This part closes the underside of a flying washer's nozzle corner, where two frame tubes and a boom meet round the vertical pan axis. Take that axis as datum, with x along the jet. The tubes cross square at x = 69.4 mm and run back at 45° on either side; their M4 clamp bolts lie 32 and 116 mm from the crossing, 17 mm each side of the tube. The boom's bolts are at x = −75, y = ±17. Above sits a bearing housing with M3 screws at x = −44 and 20, y = ±11. Its two bearings, 28 mm outside with inner rings of 17.1 mm, must be kept from dropping out. The nozzle arm below has shoulders 17 mm behind the axis, to be stopped at 12° each way by 10 mm pins with M4 studs against 9.5 N m. A 3 mm lead passes down behind the axis, at x = −50, y = −35. Recoil brings 22 N m. Twelve a year, outdoors.

Three jobs meet in one plane, so a single flat plate can be gusset, bearing retainer and stop carrier. It is laser-cut from 3.04 mm 6061-T6 and tumbled, with no bends.

The outline follows both tubes and closes behind the boom's bolts, with 8 mm from the end bolts to the plate's ends and 7 mm from the tubes' bolts to its sides. On the pan axis a 24.5 mm hole leaves a lip of 1.75 mm under the lower bearing's outer ring and stays clear of the turning inner ring.

The housing's four holes are 4.2 mm, for clinch nuts, so its screws can be driven from above. Across their 64 mm spacing, 22 N m pulls about 170 N at each screw.

The stop pins stand at x = −28.7, y = ±29. There they touch the shoulders at 12°, with a lever of 34 mm, and 9.5 N m becomes about 280 N. A 20 mm hole takes a grommet for the lead.

CAD program (CadQuery, mm):

```python
"""Gimbal bottom plate. Also keeps the pan bearings in their housing.
The origin is the crossing of the two tubes, on the plate's underside; the pan axis stands at x = PAN_X, which is -69.4."""

import math
import cadquery as cq

NODE_R = 730                        # side of the frame's square from the craft's centre to this corner
JOINT_R = NODE_R * math.sqrt(2)     # craft's centre to the tubes' crossing; BOOM_END_CLAMP and PAN_R count from the centre too
PLATE = 3.04
BOLT_Y, EDGE = 17, 8                # tube axis to a clamp bolt, and a bolt to the end of its plate
JOINT_CLAMPS = (32, 116)
BOOM_END_CLAMP = 888
JOINT_EDGE = 24                     # tube axis to the edge of a joint plate
M4_CLEAR = 4.5
CLINCH_D = 4.2
GROMMET_D = 20
PAN_R = 963
PAN_STOP = 12
AXIS_SCREWS = [(x, y) for x in (-44, 20) for y in (-11, 11)]
RETAIN_D = 24.5
BUFFER_D = 10
SERVO_LEAD_AT = (-50, -35)                                  # from the pan axis
ARM_HALF = 17
PAN_BUFFER_Y = 29


def polar(r, angle):
    return r * math.cos(math.radians(angle)), r * math.sin(math.radians(angle))


def turned(x, y, angle):
    c, s = polar(1, angle)
    return x * c - y * s, x * s + y * c


def bolt_pairs(stations, angles=(0,)):
    """The bolt holes of clamps at these distances, on arms at these angles."""
    return [turned(x, y, a) for a in angles for x in stations for y in (-BOLT_Y, BOLT_Y)]


LEGS = (135, 225)
PAN_BUFFER_X = -(ARM_HALF + BUFFER_D / 2 + polar(PAN_BUFFER_Y, PAN_STOP)[1]) / polar(1, PAN_STOP)[0]
PAN_BUFFERS = [(PAN_BUFFER_X, -PAN_BUFFER_Y), (PAN_BUFFER_X, PAN_BUFFER_Y)]
PAN_X = PAN_R - JOINT_R
BOOM_END_X = BOOM_END_CLAMP - JOINT_R
SERVO_LEAD_HOLE = [(PAN_X + SERVO_LEAD_AT[0], SERVO_LEAD_AT[1])]


def joint_plate(back):
    """A gusset over two tubes that meet square; back: the point that, with its mirror image, closes it between them."""
    near, far = JOINT_CLAMPS[0] - EDGE, JOINT_CLAMPS[1] + EDGE
    half = [turned(s, t, LEGS[0]) for s, t in ((near, -JOINT_EDGE), (far, -JOINT_EDGE), (far, JOINT_EDGE))] + [back]
    return (
        cq.Workplane("XY")
        .polyline(half + [(x, -y) for x, y in reversed(half)]).close()
        .extrude(PLATE)
        .edges("|Z").fillet(6)
        .faces(">Z").workplane(origin=(0, 0, 0))
        .pushPoints(bolt_pairs(JOINT_CLAMPS, LEGS)).hole(M4_CLEAR)
    )


result = (
    joint_plate((BOOM_END_X - EDGE, JOINT_EDGE + 3))
    .faces(">Z").workplane(origin=(0, 0, 0))
    .pushPoints(bolt_pairs([BOOM_END_X])).hole(M4_CLEAR)
    .pushPoints(SERVO_LEAD_HOLE).hole(GROMMET_D)
    .pushPoints([(PAN_X, 0)]).hole(RETAIN_D)
    .pushPoints([(PAN_X + x, y) for x, y in PAN_BUFFERS]).hole(M4_CLEAR)
    .pushPoints([(PAN_X + x, y) for x, y in AXIS_SCREWS]).hole(CLINCH_D)
)
```
